Design the finger lever for the tilt clamp of a small milling fixture. It turns an M8 clamp bolt through about 60 degrees to free or hold the tilt while the user sets an angle. A spanner does the final tightening.

It mates with an M6 hole in a flat of the bolt's hexagon. That flat is 7 mm from the bolt's axis, and the thread is 9.5 mm deep. The hole's centre is 7 mm above the clamp's washer, which the lever must pass freely. The bolt's axis lies 21 mm above the machine's table; the lever stands upward when tight and need not make a full turn.

Allow for a careless push of 100 N at the tip. Oily hands, steel chips. Quantity: 1,000 a year.

A short pin with a threaded end does this job, turned in one piece from 42CrMo4 and blackened. The grip is 7 mm thick, which leaves 3.5 mm between it and the washer, and 17 mm long, enough for a finger.

The M6 stud is 8 mm long and stays clear of the hole's end, so the grip's shoulder seats on the flat. Next to the shoulder, a 2 mm relief lets the thread run out. This is the weakest place, 4.6 mm across: 100 N at the tip, 19 mm from the relief's far end, gives 1,900 / 9.56 = 199 MPa, which this steel carries easily.

The tip is rounded to 3 mm for the finger. Pointing straight down, the lever would reach 24 mm from the bolt's axis and touch the machine's table. I accept that, since it works in the upper half of its swing while the fixture is flat.

The model, in FreeCAD:

```python
"""Clamp lever."""

import FreeCAD as App
import Part
from FreeCAD import Vector

STUD_D, STUD_L = 6, 8  # the lever's threaded end
LEVER_D = 7
LEVER_L = 17
LEVER_ROUND = 3
PITCH = {3: 0.5, 4: 0.7, 5: 0.8, 6: 1, 8: 1.25}
STUD_RELIEF = 2


def core(d):
    """The radius of a thread's relief."""
    return d / 2 - 0.7 * PITCH[d]


def stud(d, length, relief):
    """Corners of a thread that hangs under z = 0, with its relief."""
    chamfer = d / 2 - core(d)
    return [
        (0, -length),
        (d / 2 - chamfer, -length),
        (d / 2, -length + chamfer),
        (d / 2, -relief),
        (core(d), -relief),
        (core(d), 0),
    ]


LEVER = stud(STUD_D, STUD_L, STUD_RELIEF) + [(LEVER_D / 2, 0), (LEVER_D / 2, LEVER_L), (0, LEVER_L)]


def turned(outline):
    """The outline revolved about z."""
    points = [Vector(r, 0, z) for r, z in outline]
    face = Part.Face(Part.makePolygon(points + points[:1]))
    return face.revolve(Vector(0, 0, 0), Vector(0, 0, 1), 360)


lever = turned(LEVER)
top_edges = [e for e in lever.Edges if e.CenterOfMass.z > LEVER_L - 0.01]
lever = lever.makeFillet(LEVER_ROUND, top_edges)

result = lever
Part.show(result)
```
